This rod guides the lower end of a reciprocating yoke in a helium refrigerator, running dry at 72 strokes a minute for 15,000 hours. From the yoke's lower face, the yoke has a 5.5 mm pilot bore 2.8 mm deep and an M5 thread from there to 9 mm; below it, a plastic bush of 8 mm bore and 22 mm length has its top between 1.5 and 26.5 mm away as the yoke makes its 25 mm stroke. Under the bush is a blind room of about 2 cm³ at 7 bar, whose floor comes within 46.5 mm of the yoke and which must not act as a gas spring; the side force is 20 N, and 400 are needed a year.

A rod that runs dry in plastic must be hard and smooth, so I use 440C, turned, hardened where it runs and ground to 7.93 mm.

At 40 mm long it keeps 13.5 mm in the bush at the top of the stroke and clears the floor by 6.5 mm at the bottom. An M5 stud holds it, but a thread does not centre, so a 5.49 mm pilot is ground in one holding with the shank.

A solid rod would push 1.2 cm³ out of 2 cm³. The 0.07 mm of play in a clean bush lets this gas by for a rise of some 0.2 bar, or 1 N, but wear dust can choke so fine a gap, and a sealed room would go from 7 to about 18 bar, a force of some 55 N. I drill a 4 mm wide bore up from the free end and join it to a 3 mm cross hole 5 mm below the yoke. The bush covers this hole and its rounded mouths for the last 1 mm of the stroke, which adds only about 1.5 N even if the gap is choked. The mouths dip into the bush at every stroke, and sharp edges would shave the plastic. At a mouth's sides the round shank lies 0.3 mm lower than at its ends, so a 0.3 mm rounding cutter would miss them: I use one of 1 mm radius before hardening, and have the mouths polished after grinding, which also takes off the blunt edges left along their sides. The cross hole also takes a tommy bar for tightening.

CAD program (OpenSCAD, mm):

```openscad
// Tail rod. Hollow, to vent the room under it; the cross hole also takes a tommy bar.
// Drawn upside down: z = 0 is the yoke's lower face, and z grows towards the free end, which is the lower one in use.

$fn = 96;
eps = 0.01;

ROD_D = 8;
STUD_L = 8;
PILOT_FIT = 5.49;
PILOT_L = 2.5;
STUD_THREAD = 3.7;
TAIL_ROD_L = 40;
ROD_FIT = ROD_D - 0.07;
VENT_D = 3;
VENT_AT = 4;

STUD_D = 5;
NECK_D = 3.9;
BORE_D = 4;
MOUTH_R = 1;
STUD_CHAMFER = 0.6;
ROD_CHAMFER = 0.5;

// The turned outside: stud, neck, pilot and rod.
module rod() {
    rotate_extrude()
        polygon([
            [0, -STUD_L],
            [STUD_D / 2 - STUD_CHAMFER, -STUD_L],
            [STUD_D / 2, -STUD_L + STUD_CHAMFER],
            [STUD_D / 2, -STUD_THREAD],
            [NECK_D / 2, -STUD_THREAD],
            [NECK_D / 2, -PILOT_L],
            [PILOT_FIT / 2, -PILOT_L],
            [PILOT_FIT / 2, 0],
            [ROD_FIT / 2, 0],
            [ROD_FIT / 2, TAIL_ROD_L - ROD_CHAMFER],
            [ROD_FIT / 2 - ROD_CHAMFER, TAIL_ROD_L],
            [0, TAIL_ROD_L]
        ]);
}

// The cross hole, along z. Its mouths dip into the bush, so a cutter rounds them; polish them after grinding.
module cross_hole() {
    mouth = [for (a = [0 : 15 : 90])
        [VENT_D / 2 + MOUTH_R * (1 - cos(a)), ROD_FIT / 2 + eps - MOUTH_R * (1 - sin(a))]];
    rotate_extrude()
        polygon(concat(
            [[0, ROD_D], [VENT_D / 2 + MOUTH_R, ROD_D]],
            [for (k = [len(mouth) - 1 : -1 : 0]) mouth[k]],
            [for (p = mouth) [p[0], -p[1]]],
            [[VENT_D / 2 + MOUTH_R, -ROD_D], [0, -ROD_D]]
        ));
}

difference() {
    rod();

    // Bore, open at the free end
    translate([0, 0, VENT_AT - 1])
        cylinder(d = BORE_D, h = TAIL_ROD_L - VENT_AT + 1 + eps);

    // Cross hole
    translate([0, 0, VENT_AT + 1])
        rotate([0, 90, 0])
            cross_hole();
}
```
